This cover closes the outside and top of the drive at the left end of a moving gantry. Separate sheets close its front and back. Datum: x outward from the machine's middle, y back from the beam's centre line, z from the floor.

- Motor: 130 square at x = 1009, y = 195, top at z = 966. Its plugs reach x = 1129, and cables turn beyond them.
- Front and back sheets stand at y = -162 and 375, from z = 840 to 1140.
- The head's cover sweeps in as far as x = 941, above z = 1085. A screw head on its side reaches x = 944.
- A bellows on the beam, y = -130 to 88, must stay open from above out to x = 1085.
- Brackets stand behind the outer wall at x = 1263.5. Six M4 screws pass through the wall, at y = -114, 114 and 330, z = 889 and 1085.
- It shakes at 0.7 g. 120 a year.

Three walls in one sheet do the job: an outer wall, a roof, and a short lip down the inner edge. I fold them from 1.5 mm DC01, laser-cut, then weld front and back sheets to it and powder-coat the whole.

The outer wall stands at x = 1265. That leaves 134 mm beyond the plugs for cables to turn, and it lies flat on the brackets. The roof's inner edge is at x = 946, 5 mm clear of the head's cover and 2 mm clear of its screw head. Its 45 mm lip stiffens that free edge against shaking.

Ahead of y = 100 the roof is cut back to x = 1099, so the bellows stays open from above. The outer top edge is bent to a 14 mm radius. Six 4.5 mm holes take the M4 screws. The underside is open, since the box is lowered over the motor.

CAD program (build123d, mm):

```python
"""Box shell left. The beam's centre line is at y = 670 here; the shape is drawn toward +x and mirrored at the end, so outward is -x."""

from build123d import *

UP = (0, 0, 1)
BACK = (0, 1, 0)
RIGHT = (1, 0, 0)
CUT = Mode.SUBTRACT
THIN = 1.52
CLEAR = {3: 3.4, 4: 4.5, 5: 5.5, 6: 6.6, 8: 9, 10: 11}
BOX_X, BOX_Y, BOX_Z, BOX_R = (913, 1265), (508, 1045), (840, 1140), 14
BOX_NOTCH, BOX_INNER_X, BOX_STEP_Y, BOX_SILL = (1049, 1099), 946, 770, 1095
CAP_SCREWS_Y, CAP_SCREWS_Z = (556, 784, 1000), (889, 1085)
BEACON_AT, BEACON_NECK = (1150, 648), 22


def mid(span):
    return (span[0] + span[1]) / 2


def length(span):
    return span[1] - span[0]


def facing(points, way=UP):
    """Places whose z axis looks along way."""
    return [Location(Plane(origin=p, z_dir=way)) for p in points]


def across(y):
    """The x-z plane at y; extrusions from it run toward the front."""
    return Plane.XZ.offset(-y)


def block(xs, ys, zs, mode=Mode.ADD):
    with Locations((mid(xs), mid(ys), mid(zs))):
        Box(abs(length(xs)), abs(length(ys)), abs(length(zs)), mode=mode)


def holes(points, d, depth, way=UP):
    """Holes into a face that looks along way; a through thread is such a hole at its major diameter."""
    with Locations(*facing(points, way)):
        Cylinder(d / 2, depth, align=(Align.CENTER, Align.CENTER, Align.MAX), mode=CUT)


def outline(*corners):
    """A polygon; a corner (u, v, r) is rounded."""
    points = [c[:2] for c in corners]
    clockwise = sum(a[0] * b[1] - a[1] * b[0] for a, b in zip(points, points[1:] + points[:1])) < 0
    with BuildSketch(mode=Mode.PRIVATE) as sketch:
        Polygon(*(points[::-1] if clockwise else points), align=None)
        for u, v, radius in (c for c in corners if len(c) == 3):
            fillet(sketch.vertices().sort_by_distance((u, v, 0))[0], radius)
    return sketch.sketch


def folded(t, *corners):
    """Section of a folded sheet that lies to the left of the line; a corner (u, v, r) has that inner radius, the others t."""
    points = [Vector(c[:2]) for c in corners]
    ways = [(b - a).normalized() for a, b in zip(points, points[1:])]
    near, far = [], []
    for k, (corner, point) in enumerate(zip(corners, points)):
        before, after = ways[max(k - 1, 0)], ways[min(k, len(ways) - 1)]
        other = point + Vector(0, 0, 1).cross(before + after) * (t / (1 + before.dot(after)))
        radius, turn = corner[2] if len(corner) == 3 else t, before.cross(after).Z
        radii = ((), ()) if abs(turn) < 1e-9 else ((radius + t,), (radius,)) if turn > 0 else ((radius,), (radius + t,))
        near.append((point.X, point.Y, *radii[0]))
        far.append((other.X, other.Y, *radii[1]))
    return outline(*near, *far[::-1])


def along_y(section, ys, mode=Mode.ADD):
    """Extrudes a section drawn in (x, z)."""
    extrude(across(ys[0]) * section, amount=length(ys), dir=BACK, mode=mode)


def handed(part, side):
    """The right-hand piece as built, or its mirror image for the left."""
    return part if side > 0 else mirror(part, Plane.YZ, mode=Mode.PRIVATE)


def box_notch(side):
    """Foot and top of the step in an end box; the left one leaves the bellows open, the right one roofs it."""
    return BOX_NOTCH if side < 0 else (BOX_INNER_X + 4, BOX_INNER_X + 4)


side = -1

low, top = BOX_Z
with BuildPart() as shell:
    along_y(folded(THIN, (BOX_X[1], low), (BOX_X[1], top, BOX_R), (BOX_INNER_X, top), (BOX_INNER_X, BOX_SILL)), (BOX_Y[0] + THIN, BOX_Y[1] - THIN))
    block((0, box_notch(side)[1]), (0, BOX_STEP_Y), BOX_Z, CUT)  # the beam bellows runs in here
    holes([(BOX_X[1], y, z) for y in CAP_SCREWS_Y for z in CAP_SCREWS_Z], CLEAR[4], THIN, RIGHT)
    if side > 0:
        holes([(*BEACON_AT, top)], BEACON_NECK + 0.5, THIN)

result = handed(shell.part, side)
```
